One M4 screw holds the terminal cover of a current transformer and carries its wire seal; 20,000 are needed a year. All depths are from the cover's top face, on which the head bears. The screw passes a 4.5 mm hole and enters a captive square nut that lies from 9.5 to 12.7 mm down. The label under the cover is 6.9 mm down, and the insulated coil starts 17.7 mm down. A fitter may run the screw in with the cover off, and this must not harm the coil. The seal wire is up to 1.5 mm thick, and the screw is driven by hand with a common screwdriver.

The danger is the missing cover. A 14 mm screw threaded all the way would then go in until its head met the label, 6.9 mm further, and its tip would stand about 3 mm inside the coil.

So the upper 7.5 mm of the shank is plain, at the full 4 mm. It stops on the nut after about 2 mm, with the tip still over 1 mm clear. A relief of 3 mm diameter, 1.5 mm long, lets the thread end cleanly. The 5 mm of thread below it fills the whole nut when the cover is on.

The head is 6.4 mm across and 5.5 mm high, tall enough for a 2 mm cross hole below crossed slots 1.4 mm deep, with 1.1 mm of metal between them. No standard screw has this shank and head, so it is turned from free-cutting brass C360, then slotted and cross-drilled.

The model, in build123d:

```python
"""Sealing screw. M4, cross-slotted, with a cross hole for the seal wire."""

from build123d import *

SEAL_D = 4
SEAL_L = 14
SEAL_HEAD_D, SEAL_HEAD_H, SEAL_CHAMFER, SEAL_TIP = 6.4, 5.5, 0.8, 0.5
SEAL_SLOT_W, SEAL_SLOT_H, SEAL_WIRE_D, SEAL_WIRE_Z = 1.2, 1.4, 2, 2
SEAL_SHANK_L, SEAL_NECK_D, SEAL_NECK_L = 7.5, 3, 1.5  # plain shank and thread relief

# Without the cover, its plain shank stops on the nut before the tip reaches the coil
shank, neck = -SEAL_SHANK_L, -SEAL_SHANK_L - SEAL_NECK_L
with BuildPart() as screw:
    for d, start, end in ((SEAL_HEAD_D, 0, SEAL_HEAD_H), (SEAL_D, shank, 0), (SEAL_NECK_D, neck, shank), (SEAL_D, -SEAL_L, neck)):
        with Locations((0, 0, (start + end) / 2)):
            Cylinder(d / 2, end - start)
    chamfer(screw.edges().sort_by(Axis.Z)[-1], SEAL_CHAMFER)
    chamfer(screw.edges().sort_by(Axis.Z)[0], SEAL_TIP)
    with Locations((0, 0, SEAL_HEAD_H)), PolarLocations(0, 2, angular_range=180):
        Box(2 * SEAL_HEAD_D, SEAL_SLOT_W, 2 * SEAL_SLOT_H, mode=Mode.SUBTRACT)
    with Locations(Location((0, 0, SEAL_WIRE_Z), (90, 0, 0))):
        Hole(SEAL_WIRE_D / 2)

result = screw.part
```
